A disinfection robot of 120 kg drives on two wheels. This part joins one wheel to its gearbox shaft. Distances run outward from the shaft's shoulder.
- Shaft: 20 mm diameter, 35 mm long, M6 thread in its end, with a 6 × 6 × 28 mm round-ended key centred at 18 mm. The key stands 2.5 mm proud.
- Wheel: a web 8 mm thick, centred at 28 mm, with a 36 mm bore and four 6.6 mm holes on a 56 mm circle. The recess on each side of the web is 122 mm across.
- The wheel must come off outward while this part stays on the shaft.
- Torque: 30 N m peak, in both directions. Wheel load: 280 N.
- Nothing, screw heads included, may stand out beyond the wheel's outer face at 48 mm.
- 800 a year.

The torque reverses at every stop, so the key decides the material. 30 N m at 10 mm radius is 3,000 N, on 2.5 × 22 mm of straight key flank: 55 MPa. C45 steel holds that without the keyway working loose.

It is a turned part. The bore, the 36 mm pilot and the flange face are cut in one chucking, so the wheel runs true; the keyway is broached afterwards. The flange is 72 mm across, which leaves 8 mm of metal outside the 56 mm screw circle, and 10 mm thick for four tapped M6 holes. Its face lies at 24 mm, where the wheel's web starts. The pilot runs on through the web and carries the wheel's load, so the screws only clamp.

At 36 mm the hub is 1 mm longer than the shaft. A washer under the end screw therefore presses on the hub and not on the shaft. Chamfers of 0.5 mm lead shaft and wheel in.

The part in CadQuery (millimetres):

```python
"""Wheel hub."""

import cadquery as cq

LEAD_IN = 0.5
WHEEL_X = 228
WHEEL_WEB = 8
WHEEL_PCD = 56
HUB_X = 200
HUB_L = 36
HUB_D = 36
HUB_FLANGE = (72, 10)
AXLE_D = 20
KEY_W = 6
KEYWAY_TO = 12.8

seat = WHEEL_X - WHEEL_WEB / 2 - HUB_X

hub = (
    cq.Workplane("XY")
    .circle((HUB_D - 0.04) / 2)
    .circle(AXLE_D / 2)
    .extrude(HUB_L)
    .edges("%CIRCLE")
    .chamfer(LEAD_IN)
)

flange = (
    cq.Workplane("XY")
    .workplane(offset=seat - HUB_FLANGE[1])
    .circle(HUB_FLANGE[0] / 2)
    .circle(HUB_D / 2 - 1)
    .polarArray(WHEEL_PCD / 2, 45, 360, 4)
    .circle(6 / 2)
    .extrude(HUB_FLANGE[1])
)

keyway = cq.Workplane("XY").box(KEYWAY_TO, KEY_W, HUB_L, centered=(False, True, False))

result = hub.union(flange).cut(keyway)
```
